Two of these, front and rear, squeeze the lower yoke of a transformer core, and the coils stand on them. The datum is the middle of the face toward the yoke: x along, y up, z outward.

- The yoke is 500 long and 100 high, behind a 2 mm liner.
- Four M12 rods, 5 kN each, draw the two clamps together. They may not pass through the yoke.
- One more rod does, in a 16 mm sleeve at (0, -22).
- On top, at y 50, coil blocks reach out to z 42. M12 upright rods with 28 mm disc springs pull up with 3 kN each at x ±100, z 35. M6 bolts for earth tabs are at x 0 and ±200, z 35.
- Underneath, at y -50, M12 foot bolts are at x ±190, z 35, and an M8 earth bolt at x 50, z 35.
- One design should serve front and rear.

The yoke wants a flat face, the coils a shelf and the feet a base, and a channel gives all three. It is 5 mm S235, laser cut, bent and painted, 100 mm high like the yoke.

The four rods have to miss the iron, so the clamp is 600 mm long and the rods sit at x ±260, y ±22. That is 10 mm beyond the yoke's ends, which leaves 4 mm between rod and steel. Nothing but the yoke and its liners stops the clamps from closing.

The flanges reach out 55 mm. Blocks end at 42 and the disc springs at 49, so neither overhangs the edge.

Holes for M12 are 13.5 mm, which forgives the bends' tolerance. The sleeved rod gets 16.5 mm. The upper flange has holes for uprights and earth tabs, the lower for feet and the earth bolt. Both clamps get every hole, used or not, so there is one blank to cut.

Paint insulates: on a clamp painted all over, the earth tabs and the earth bolt couldn't count on touching steel. So the clamp is masked before it is painted. A 20 mm circle stays bare round each M6 hole on top and round the M8 hole on both faces of its flange. So does one of 26 mm round the holes of the four rods, on the side of their nuts, as these rods carry the earth from one clamp to the other. The upright rods carry it on to the upper yoke's clamps, and the foot bolts to the feet. So 30 mm stays bare under the top flange round each upright rod's hole, and 26 mm on the upper face of the bottom flange round each foot bolt's hole. Both clamps are masked alike, as they are drilled alike. Once all is bolted up, the transformer's varnish dip seals the steel that still shows.

CAD program (OpenSCAD, mm):

```openscad
// Lower clamp. Painted, but masked in circles round the holes where earth passes:
// top flange: 20 at the M6 holes, above; 30 at the upright rods, below
// back: 26 at the four rods, on the side of their nuts
// bottom flange: 20 at the M8 hole, both faces; 26 at the foot bolts, above

$fn = 96;

// clearance holes
CLEAR_6 = 6.6;
CLEAR_8 = 9;
CLEAR_12 = 13.5;

LEG = 100;
LEG_PITCH = 200;
CLAMP_L = 600;
CLAMP_W = 55;
CLAMP_T = 5;
CROSS_RODS = [520, 44];
UPRIGHT_X = 100;
FLANGE_HOLE = 35;
YOKE_ROD_Z = 22;
SLEEVE_HOLE = 16.5;
EARTH_X = 50;
FOOT_X = 190;

eps = 0.1;

// Upright outline with its two lower corners rounded to r about (+-x, y).
module trough(x, y, r, top) {
    hull() {
        for (side = [-1, 1])
            translate([side * x, y]) circle(r);
        translate([-x - r, y]) square([2 * (x + r), top - y]);
    }
}

// U section with its back on the x axis, bent from a sheet of thickness t.
module channel(t, width, height) {
    x = width / 2 - 2 * t;
    difference() {
        trough(x, 2 * t, 2 * t, height);
        trough(x, 2 * t, t, height + eps);
    }
}

// Hole through the back of the channel.
module back_hole(x, y, d) {
    translate([x, y, -eps])
        cylinder(d = d, h = CLAMP_T + 2 * eps);
}

// Hole through one flange: side = 1 for +y, -1 for -y.
module flange_hole(x, d, side) {
    translate([x, 0, FLANGE_HOLE])
        rotate([-90 * side, 0, 0])
            cylinder(d = d, h = LEG);
}

difference() {
    rotate([90, 0, 90])
        linear_extrude(height = CLAMP_L, center = true)
            channel(CLAMP_T, LEG, CLAMP_W);

    for (x = [-1, 1], y = [-1, 1])
        back_hole(x * CROSS_RODS[0] / 2, y * CROSS_RODS[1] / 2, CLEAR_12);
    back_hole(0, -YOKE_ROD_Z, SLEEVE_HOLE);

    for (x = [-UPRIGHT_X, UPRIGHT_X])
        flange_hole(x, CLEAR_12, 1);
    for (x = [-LEG_PITCH, 0, LEG_PITCH])  // bolts for earth tabs
        flange_hole(x, CLEAR_6, 1);

    flange_hole(EARTH_X, CLEAR_8, -1);
    for (x = [-FOOT_X, FOOT_X])
        flange_hole(x, CLEAR_12, -1);
}
```
